- Holds one steel spine in the sole of a climbing robot's foot and slides up when the rock pushes it. 162 a year.
- Datum: the sole's lower face at z = 0 with the carrier fully out. The spine drags toward −x.
- The spine is 1.2 mm in diameter and 11.5 mm long, bonded in. It leaves at x = −2, leans 40° toward −x, and its point stands 4 mm below the sole.
- The cell is 9 mm wide in y, with its front wall at x = −3.75 and its roof at z = 16.5. Travel is 4 mm, ending at the roof.
- An elastic tongue touches the carrier's back at x = 3.25, z = 3.8, and leans away from it above.
- The window below narrows at 45°, from 9 mm wide at z = 3.5 to 5.6 mm at z = 1.8. It must keep the carrier in. A notch 2.2 mm wide runs through the sole from the window to x = −6, and the spine draws back into it.
- A 3 mm coil spring from the roof ends at z = 7 and pushes with only 0.05 to 0.13 N.
- The spine's point drags with up to 4 N. Fine sand gets in everywhere.

With a return push of 0.05 N, the carrier must hardly touch its cell, even with sand in it. It is 8 mm wide in the 9 mm cell, and touches the sides only on four lands, each 1.5 mm long. Flutes between them lead sand down to the window.

It is sintered from PA12 powder, 6.5 × 8 × 12.5 mm. That height plus 4 mm of travel reaches the roof exactly. The foot is 4.4 mm wide and passes the window, while 45° shoulders above it rest on the window's slopes and leave no ledge.

The coil sits in a 4 mm pocket, 5.5 mm deep. A 2 mm cross hole at its floor drains it into the flutes.

The spine's hole is drilled through a bush after printing, which holds the 40° angle better than a printed bore. It is 1.3 mm wide and 6.3 mm deep, so more than half of the spine is bonded and the point stands out by the required 4 mm.

The part in FreeCAD (millimetres):

```python
"""Spine carrier."""

import FreeCAD as App
import Part
from FreeCAD import Vector
from math import cos, radians, sin

LEAD_IN = 0.4
SPINE_LENGTH = 11.5
SPINE_RAKE = 40
SPINE_TRAVEL = 4
SPINE_HOLE = 1.3
CARRIER, CARRIER_FOOT, CARRIER_SEAT, SPINE_X = (6.5, 8, 12.5), 4.4, 7, -2
CARRIER_WAIST, CARRIER_LAND, CARRIER_SHOULDER, CARRIER_POCKET, CARRIER_DRAIN = 5.6, 1.5, 3, 4, 2  # it runs on four narrow lands
SPINE_DEPTH = SPINE_LENGTH - SPINE_TRAVEL / cos(radians(SPINE_RAKE))
SPINE_AXIS = Vector(sin(radians(SPINE_RAKE)), 0, cos(radians(SPINE_RAKE)))


def extrude_profile(points, length):
    """A profile of (y, z) points, extruded along x and centred on x = 0."""
    corners = [Vector(-length / 2, y, z) for y, z in points]
    return Part.Face(Part.makePolygon(corners + corners[:1])).extrude(Vector(length, 0, 0))


def make_spine_carrier():
    """Its foot shows in the sole's window; the spine is bonded in, raked toward -x. Sand falls out between its lands."""
    length, width, height = CARRIER
    foot_top = CARRIER_SHOULDER - (width - CARRIER_FOOT) / 2
    side = [(CARRIER_FOOT / 2, 0), (CARRIER_FOOT / 2, foot_top), (width / 2, CARRIER_SHOULDER), (width / 2, height)]
    carrier = extrude_profile(side + [(-y, z) for y, z in reversed(side)], length)
    top_edges = [e for e in carrier.Edges if e.BoundBox.ZMin > height - 0.01]
    carrier = carrier.makeChamfer(LEAD_IN, top_edges)

    # a flute down each side
    flute = [(CARRIER_FOOT / 2, 0), (width, 0), (width, height), (CARRIER_WAIST / 2, height), (CARRIER_WAIST / 2, CARRIER_SEAT - 2), (CARRIER_FOOT / 2, CARRIER_SHOULDER)]
    for s in (1, -1):
        carrier = carrier.cut(extrude_profile([(s * y, z) for y, z in flute], length - 2 * CARRIER_LAND))

    carrier = carrier.cut(Part.makeCylinder(CARRIER_POCKET / 2, height - CARRIER_SEAT, Vector(0, 0, CARRIER_SEAT)))

    # the spring's pocket drains into the flutes
    carrier = carrier.cut(Part.makeCylinder(CARRIER_DRAIN / 2, 2 * width, Vector(0, -width, CARRIER_SEAT + CARRIER_DRAIN / 4), Vector(0, 1, 0)))

    # the spine's hole starts clear below the foot
    spine_start = Vector(SPINE_X, 0, 0) - SPINE_AXIS * SPINE_HOLE
    carrier = carrier.cut(Part.makeCylinder(SPINE_HOLE / 2, SPINE_DEPTH + SPINE_HOLE, spine_start, SPINE_AXIS))
    return carrier.removeSplitter()


result = make_spine_carrier()
Part.show(result)
```
